Inside a robot's balancer, two nested compression springs push on this piston while a rod pulls it against them.

Datum: the outer spring's seat; z toward the springs.
- Barrel bore 128 mm, running on a bought guide band, 9.7 wide and 2.5 thick.
- Outer spring: 120 outside, 90 inside, up to 7.3 kN.
- Inner spring: 84 outside, 64 inside, seated at z = 4, up to 2.8 kN.
- Rod: 30 mm, ending at z = 0, with an M16 thread in its end.
- A plastic guide tube, 61 outside and 31 inside, stands at z = 10 on two M5 threads, circle 46.
- Behind the seat there are 45 mm, screw heads included.
- Air must pass freely from side to side over a 250 mm stroke.
- Greased; 300 a year.

Everything here is concentric, so the piston is a turned part. Ductile iron machines cleanly and is strong enough.

The spring side is stepped. An 89 mm step centres the outer spring and, 4 mm up, seats the inner one. A 62 mm step centres that and carries the guide tube at 10 mm. The rod enters a 30.05 mm bore 10 mm deep, and an M16 screw from behind draws it onto the floor.

The body is 20 mm thick. Round the screw's 24 mm head the springs bend it with about 366 N·m over π × 24 × 20² / 6 = 5,030 mm³, or 73 MPa. With the screw's 16 mm head it takes 36 of the 45 mm.

At 127 mm the iron stays clear of the barrel, and the band in its 123 mm groove does the guiding. Four 4 mm vents at radius 43.5 come out between the two springs.

The model, in CadQuery:

```python
"""Balancer piston."""

import cadquery as cq

CLEAR = {3: 3.4, 4: 4.5, 5: 5.5, 6: 6.6, 8: 9, 10: 11, 12: 13.5, 16: 17.5, 20: 22}
BARREL_D = 152
BARREL_WALL = 12
PISTON_ROD = 30
PISTON_T = 20
SPRING_PILOTS = (89, 62)
SPRING_STEP = 4
MANDREL_PCD = 46
GUIDE_BAND = (2.5, 9.7)
VENT_R = 43.5

BARREL_BORE = BARREL_D - 2 * BARREL_WALL
PILOTS_H = SPRING_STEP + 6
PISTON_GROOVE = (BARREL_BORE - 2 * GUIDE_BAND[0], -15, -5)  # diameter, from, to
EDGE = 1  # chamfer

d, z0, z1 = PISTON_GROOVE
piston_r = (BARREL_BORE - 1) / 2
pilot_r, nose_r = SPRING_PILOTS[0] / 2, SPRING_PILOTS[1] / 2
screw_r, rod_r = CLEAR[16] / 2, (PISTON_ROD + 0.05) / 2

# (radius, z) of the half section
outside = [
    (piston_r - EDGE, -PISTON_T),
    (piston_r, -PISTON_T + EDGE),
    (piston_r, z0),
    (d / 2, z0),
    (d / 2, z1),
    (piston_r, z1),
    (piston_r, -EDGE),
    (piston_r - EDGE, 0),
    (pilot_r, 0),
    (pilot_r, SPRING_STEP - EDGE),
    (pilot_r - EDGE, SPRING_STEP),
    (nose_r, SPRING_STEP),
    (nose_r, PILOTS_H - EDGE),
    (nose_r - EDGE, PILOTS_H),
]
inside = [
    (rod_r + EDGE, PILOTS_H),
    (rod_r, PILOTS_H - EDGE),
    (rod_r, 0),
    (screw_r, 0),
    (screw_r, -PISTON_T + EDGE),
    (screw_r + EDGE, -PISTON_T),
]

piston = (
    cq.Workplane("XZ")
    .polyline(outside + inside)
    .close()
    .revolve(360, (0, 0, 0), (0, 1, 0))
)

# the air passes from side to side
piston = piston.faces("<Z").workplane().polarArray(VENT_R, 45, 360, 4).hole(4)

# Clearance holes for the mandrel screws
piston = (
    piston.faces("<Z")
    .workplane()
    .pushPoints([(MANDREL_PCD / 2, 0), (-MANDREL_PCD / 2, 0)])
    .hole(CLEAR[5])
)

result = piston
```
